Each flank of a mobile robot needs a support behind the joint between its fixed rear skirt and its sliding front skirt. Origin: robot centre, floor level, front at −y. A top plate, underside at z = 180, has 4.5 mm holes at x 171, y ±52. The skirts' inner faces lean, from x = 224.4 at z = 100 to 223.5 at z = 150. The rear skirt takes M4 screws at y 18, z 100 and 150. At the same heights the front skirt has 8 mm guide bushes, which start at y −50 and move 16 mm rearward. A tyre 45 mm wide, its shoulders rounded to 8 mm, centred at x 184, y 0, rises to z = 175, and a little more as its rubber stop gives. The bumper weighs 0.9 kg, shared by both flanks; knocks reach 2 g. The opposite flank is a mirror image. That makes 300 pieces a year.

With only about 9 N of bumper to hold in a 2 g knock, 1.9 mm galvanised sheet is ample. It is laser-cut and bent, with a top flange, a short slope and a leg that follows the skirts' lean, so that both skirts lie flat on it.

The leg is 124 mm long. Two open slots, 9 mm high, run in from each end to 28.5 mm from the middle. The 8 mm bushes slide in them with 1 mm of play, and go in from the end at assembly.

The flange is cut away for 80 mm over the tyre. The cut ends at x = 203, so a strip of flange stays over the outer 3.5 mm of the tyre, where the shoulder lies at least 1.4 mm below the crown. That leaves the wheel 4.5 mm to rise when its rubber stop gives, against 3.1 mm under a whole flange. An ear remains on each side for the screws to the top plate.

Holes of 5.4 mm take clinch nuts, since no hand gets behind the leg once the wheel is in. Slots and holes are repeated about the middle, so one shape turned by half a turn fits the other flank.

The part in OpenSCAD (millimetres):

```openscad
// Skirt bracket. Hangs from the top plate outside the wheel, and backs the seam of the skirts. The rear skirt is screwed to it, and the front one slides in its slots; it serves on either side.

$fn = 96;
eps = 0.01;

WALL = 3;  // formed and flat covers, ABS and ASA
SHEET = 1.9;
SHEET_BEND = 2;
CLINCH_HOLE = 5.4;  // for self-clinching nuts M4
SEAM = 0.4;
BASE = [228, 250, 1000, 100];
SKIRT_Z = 70;
BEVEL_Z = 175;
SKIRT_DRAFT = 2;
SKIRT_LEAN = atan2(SKIRT_DRAFT, BEVEL_Z - SKIRT_Z - SEAM);
SKIRT_SCREW_Y = 18;
SKIRT_SCREW_Z = [100, 150];
STROKE = 14;  // from the creep speed of 0.1 m/s the robot stops in 10.5, trip included; the nose stands 16 ahead of the body, and a buffer gives the last 2
OVERTRAVEL = 2;
SLIDE_D = 8;
SIDE_SLIDE_Y = -50;
FULL_STROKE = STROKE + OVERTRAVEL;
SLIDE_TRAVEL = FULL_STROKE + 1;
ROOF_Z = 180;  // underside of the base's top plate
SIDES = [1, -1];

BRACKET_X = 171;
BRACKET_Y = 52;

function skirt_inset(z) = (z - SKIRT_Z - SEAM) * tan(SKIRT_LEAN);

function polar(r, angle) = r * [cos(angle), sin(angle)];

function heading(a, b) = atan2(b[1] - a[1], b[0] - a[0]);

// Arc about the centre of a clockwise bend at b; the middle line bends at
// the given radius, and the arc lies outside it by "by".
function bend(a, b, c, radius, by) =
    let (
        from = heading(a, b),
        to = heading(b, c),
        centre = b + polar(radius / cos((to - from) / 2), (from + to) / 2 - 90),
        steps = ceil($fn * abs(to - from) / 360)
    )
    [for (i = [0:steps]) centre + polar(radius + by, from + (to - from) * i / steps + 90)];

// One face of a sheet that bends clockwise along its middle line.
function face(middle, radius, by) =
    let (n = len(middle))
    concat(
        [middle[0] + polar(by, heading(middle[0], middle[1]) + 90)],
        [for (k = [1:n - 2], p = bend(middle[k - 1], middle[k], middle[k + 1], radius, by)) p],
        [middle[n - 1] + polar(by, heading(middle[n - 2], middle[n - 1]) + 90)]
    );

// The section of a bent sheet about its middle line.
module folded(middle, thickness, radius) {
    outer = face(middle, radius + thickness / 2, thickness / 2);
    inner = face(middle, radius + thickness / 2, -thickness / 2);
    polygon(concat(outer, [for (i = [len(inner) - 1:-1:0]) inner[i]]));
}

// Local z points out of the skirt's leaning flank, local y along it.
module on_flank(y, z) {
    translate([BASE[0] - skirt_inset(z), y, z])
        rotate([0, 90 - SKIRT_LEAN, 0])
            children();
}

module slot(separation, height) {
    hull()
        for (j = SIDES)
            translate([0, j * separation / 2])
                circle(d = height);
}

function leg(z) = [BASE[0] - skirt_inset(z) - WALL - SHEET / 2, z];
high = ROOF_Z - SHEET / 2;

difference() {
    rotate([90, 0, 0])
        linear_extrude(2 * (BRACKET_Y + 10), center = true)
            folded([[BRACKET_X - 8, high], [210, high], leg(164), leg(88)], SHEET, SHEET_BEND);

    // notch in the top flange
    translate([BRACKET_X, 0, ROOF_Z - SHEET - eps])
        linear_extrude(SHEET + 2 * eps)
            offset(r = 6)
                square([64 - 12, 80 - 12], center = true);

    // clinch nuts, to the top plate and to the rear skirt
    for (j = SIDES) {
        translate([BRACKET_X, j * BRACKET_Y, ROOF_Z - 6])
            cylinder(d = CLINCH_HOLE, h = 6 + eps);
        for (z = SKIRT_SCREW_Z)
            on_flank(j * SKIRT_SCREW_Y, z)
                translate([0, 0, -6])
                    cylinder(d = CLINCH_HOLE, h = 6);
    }

    // slots for the front skirt, open at the ends
    for (j = SIDES, z = SKIRT_SCREW_Z)
        on_flank(j * (BRACKET_Y + 10), z)
            translate([0, 0, -6])
                linear_extrude(6)
                    slot(2 * (BRACKET_Y + 10 + SIDE_SLIDE_Y + SLIDE_TRAVEL), SLIDE_D + 1);
}
```
